In a tool changer, a cam on the camshaft meshes with rollers on a turret. This part holds the camshaft's front bearing and lets a fitter take up the play. Datum: the cover's inner face.
- Cover: pocket 72 mm, 6 mm deep, its centre 0.15 mm beside the camshaft's axis, square to the line toward the turret. Around it are 18 M5 threads on 88 mm.
- Bearing cup: 62 mm outside, 14 mm wide, its back 5 mm inside the pocket. A shim behind it passes the thrust to the cover.
- Adjustment: bring the cam up to 0.07 mm nearer the turret, in steps of about 0.05 mm; it must not creep. The rear bearing sits in a like eccentric ring, which is turned by the same angle.
- Radial load: up to about 7 kN (estimate).
- Room: a lever sweeps past 14 mm behind the cover's face; a link passes 69 mm from the axis.
- Runs in oil splash; set once, in a dry build.
- 300 a year.

The adjustment has to be fine and then stay put, so the bearing's bore is 0.15 mm off the centre of the spigot. Turning the ring by one of the cover's 18 threads, 20°, moves the bearing 0.15 x sin 20° = 0.05 mm toward the turret. Six screws on the 88 mm circle fit in every position, and no slot or clamp can slip.

The 71.97 mm spigot is 5.5 mm long in a 6 mm pocket, so the flange seats first. The 62 mm bore runs right through: the cup rests on its shim, and the ring carries only radial load. Flange and spigot together are 15.5 mm long and support the cup's full 14 mm.

The flange is 102 mm across and 10 mm thick, which leaves 4 mm to the passing lever. Screw heads are sunk for the same reason.

Cast iron, turned from bar, is enough: the cup presses on it with about 7,000 / (62 x 14) = 8 MPa.

CAD program (CadQuery, mm):

```python
"""Front carrier. z = 0 is the flange's free face; the cover's inner face is at z = 10, and the spigot points up into the cover."""

from math import cos, radians, sin
import cadquery as cq


def bolt_circle(d, count, start=0):
    return [(d / 2 * cos(a), d / 2 * sin(a)) for a in (radians(start + 360 * k / count) for k in range(count))]


CLEAR = {5: 5.5, 6: 6.6, 8: 9}  # ISO 273 holes
SINK = {5: (9.5, 5.2), 6: (11, 6.5), 8: (14, 8.5)}  # counterbores for ISO 4762 heads
EDGE = 0.5
ECCENTRIC, SETTINGS = 0.15, 18  # of the camshaft's two carriers: each hole brings the cam 0.05 nearer the turret
FRONT_CARRIER, FRONT_CARRIER_BORE, FRONT_HOLES = [(102, 10), (71.97, 5.5)], 62, bolt_circle(88, SETTINGS, 30)
FRONT_BOLTS = FRONT_HOLES[::3]

(flange_d, flange_length), (spigot_d, spigot_length) = FRONT_CARRIER

flange = cq.Workplane("XY").circle(flange_d / 2).extrude(flange_length).edges("%CIRCLE").chamfer(EDGE)
spigot = (
    cq.Workplane("XY")
    .circle(spigot_d / 2)
    .extrude(flange_length + spigot_length)
    .faces(">Z")
    .edges()
    .chamfer(EDGE)
)

carrier = (
    flange.union(spigot)
    # eccentric bore, chamfered at the flange
    .copyWorkplane(cq.Workplane("XY", origin=(-ECCENTRIC, 0, 0)))
    .circle(FRONT_CARRIER_BORE / 2)
    .cutBlind(flange_length + spigot_length)
    .faces("<Z")
    .edges(cq.selectors.RadiusNthSelector(0))
    .chamfer(EDGE)
    # bolt holes, their heads sunk into the underside
    .copyWorkplane(cq.Workplane(cq.Plane((0, 0, 0), (1, 0, 0), (0, 0, -1))))
    .pushPoints(FRONT_BOLTS)
    .cboreHole(CLEAR[5], *SINK[5])
)

result = carrier
```
